- Wanted: a guide that takes a motor cable through the middle of a robot shoulder and turns the ring of its angle sensor with the arm.
- Datum: the floor of a 36 mm recess, 2.5 mm deep, in the arm's output disc. Below it the disc is 4.5 mm thick and can be bored to suit.
- A flange with a 26 mm bore enters the recess from above.
- Going inward, it must pass a fast-turning reducer shaft (21 mm bore, 6.5 to 53.5 mm from the datum), a gear (18 mm bore, to 58.5), a fixed plate (18 mm hole, 67.5 to 70.5) and a sensor head (19 mm bore, to 76.5).
- The sensor's magnetic ring has a 16 mm bore, is 5.7 mm long, and must start 0.3 mm beyond the head. A set screw holds it.
- A 5 mm cable with a 10 mm plug goes through; its grommet needs a 13 mm hole.
- The arm makes one turn at 3 rpm. Four a year.

The grommet fixes the bore at 13 mm, which also passes the 10 mm plug. The tightest neighbours are the 18 mm holes, so the outside is 17 mm: a 2 mm wall, with 0.5 mm of air all round.

A 24 x 2 mm collar sits on the recess floor. It sets the tube square and its depth, and stays inside the flange's 26 mm bore. The tube is bonded into a 17.1 mm hole in the disc with retaining compound.

At 75 mm from the collar's seat the outside steps down to 15.98 mm. The sensor ring slides on from that end, and does not reach the step. A step at 76.8 mm, as a stop for the ring, does not assure the 0.3 mm gap: the head's place also hangs on the lengths of disc, reducer, housing, posts, plate and head, and 0.05 mm on each of these six uses the gap up, so that the ring rubs. Ordinary tolerances, 0.1 to 0.3 mm on each of the six lengths and on the step, add up to some 1.3 mm; the ring, 1.8 mm from the step, then stays clear of it, is set off the head with a 0.3 mm brass feeler, and is held there by its set screw. The seat runs on to 83 mm, just past the ring.

It is turned from 6061-T6, from both ends. Aluminium does not disturb the magnetic ring, and with the ring set by feeler, no length of the tube needs a close tolerance.

The part in build123d (millimetres):

```python
"""Cable tube. Its collar sets it square on the output disc; the encoder's ring sits beyond its shoulder."""

import math
from collections import namedtuple
from build123d import *

EDGE = 0.5  # chamfer on turned corners, unless a piece sets its own; this tube has 0.2
SLIP = 0.02  # clearance of a sliding seat, off the shaft
PLATE = 6
DISC_FACE = 32
POST_L = 32
MOTOR_PLATE_T = 3
CABLE_TUBE_D, CABLE_TUBE_L, CABLE_TUBE_COLLAR, GROMMET_HOLE = 17, 83, (24, 2), 13
ENCODER_T = 6
ENCODER_BORE = 16
ENCODER_GAP = 0.3
STEP_SHORT = 1.8  # the tube's step ends so far before the ring, which is set by feeler
Turned = namedtuple("Turned", "start outside bore grooves edge", defaults=((), (), EDGE))


def contour(part, inside=False):
    """(radius, z) along the outside or the bore of a turned piece, with its corners chamfered."""
    steps, z, points = part.bore if inside else part.outside, part.start, []
    if not steps:
        return [(0, part.start), (0, part.outside[-1][1])]
    away = 1 if inside else -1
    for k, (d, to) in enumerate(steps):
        cuts = []
        for other in (k - 1, k + 1):
            drop = away * (steps[other][0] - d) / 2 if 0 <= other < len(steps) else math.inf
            cuts.append(max(min(part.edge, round(drop / 2, 1) if drop < 9 else drop, round((to - z) / 3, 1)), 0))
        points += [(d / 2 + away * cuts[0], z), (d / 2, z + cuts[0]), (d / 2, to - cuts[1]), (d / 2 + away * cuts[1], to)]
        z = to
    return list(dict.fromkeys(points))


def half_section(part):
    with BuildSketch(Plane.XZ) as section:
        Polygon(*contour(part)[::-1], *contour(part, True), align=None)
        for d, z0, z1 in part.grooves:
            with Locations((d / 2, z0)):
                Rectangle(50, z1 - z0, align=Align.MIN, mode=Mode.SUBTRACT)
    return section.sketch


CABLE_TUBE_SEAT = DISC_FACE - 2.5
MOTOR_PLATE_Z = -PLATE - POST_L - MOTOR_PLATE_T
RING_FROM = ENCODER_T + ENCODER_GAP  # an encoder's ring begins so far from the face that its head is screwed to
CABLE_TUBE = Turned(-CABLE_TUBE_L, [(ENCODER_BORE - SLIP, MOTOR_PLATE_Z - RING_FROM + STEP_SHORT - CABLE_TUBE_SEAT), (CABLE_TUBE_D, 0), CABLE_TUBE_COLLAR],
                    [(GROMMET_HOLE, CABLE_TUBE_COLLAR[1])], edge=0.2)

with BuildPart() as part:
    revolve(half_section(CABLE_TUBE), Axis.Z)

result = part.part
```
